The middle frame of a three-stage lift mast has two upright rails, and two of these parts, one low and one halfway up, hold them parallel. Take the rails' rear faces as x = 0, backward positive, and y from the middle. Each rail offers a flange from y = 239 to 300 to weld to. The next frame slides up inside, with a cross bar that reaches back to x = 54 and out to y = 270. Lift cylinders stand outside y = 304. Behind the part a sensor wire runs at x = 112, and hose clamps on the outer frame, which the part slides past, reach forward to x = 97. A shifted load on a leaning truck racks the frame with 0.5 kN m at each end of the part. The yearly need is 300.

A straight tie across the flanges would block the cross bar that slides past, so this one goes round it. It is a flat U: a bar 34 deep behind the passing frame, with two arms 27 wide that reach forward to the flanges.

Clearances fix most of it. The bar's front face is at x = 59, 5 behind the moving cross bar, and the arms' inner faces are at y = 273, 3 outside it. The arms end flush with the rails at 300, clear of the cylinders. The rear face at x = 93 passes the hose clamps with 4 to spare, and stays 19 from the wire.

Racking twists the arms, which are the weakest section. At 40 mm high, 0.5 kN m gives about 75 MPa of shear, well within S355. Cutting the U in one piece from 40 mm plate leaves no weld at its highly loaded corners. Only the arm ends are welded.

CAD program (build123d, mm):

```python
"""Middle tie.

Here x runs forward, and the rails' rear faces lie at x = 732; z = 0 is the underside.
"""

from build123d import *

MIDDLE_X = 732
MIDDLE_Y = 300
HEAVY_T = 40
PLATE_T = 25
ARM_Y = MIDDLE_Y - PLATE_T


def outline(*corners):
    """A closed sketch through (x, y) corners; a third number rounds that corner or, if negative, chamfers it."""
    with BuildSketch() as sketch:
        Polygon(*[c[:2] for c in corners], align=None)
        for x, y, size in (c for c in corners if len(c) == 3):
            corner = sketch.vertices().sort_by_distance((x, y, 0))[0]
            if size > 0:
                fillet(corner, size)
            else:
                chamfer(corner, -size)
    return sketch.sketch


def about_x(half):
    """Corners on one side of the x axis, and back along the other."""
    return [*half, *[(x, -y, *r) for x, y, *r in reversed(half)]]


with BuildPart() as tie:
    extrude(outline(*about_x([(639, MIDDLE_Y, 20), (MIDDLE_X, MIDDLE_Y), (MIDDLE_X, ARM_Y - 2), (673, ARM_Y - 2, 5)])), HEAVY_T)

result = tie.part
```
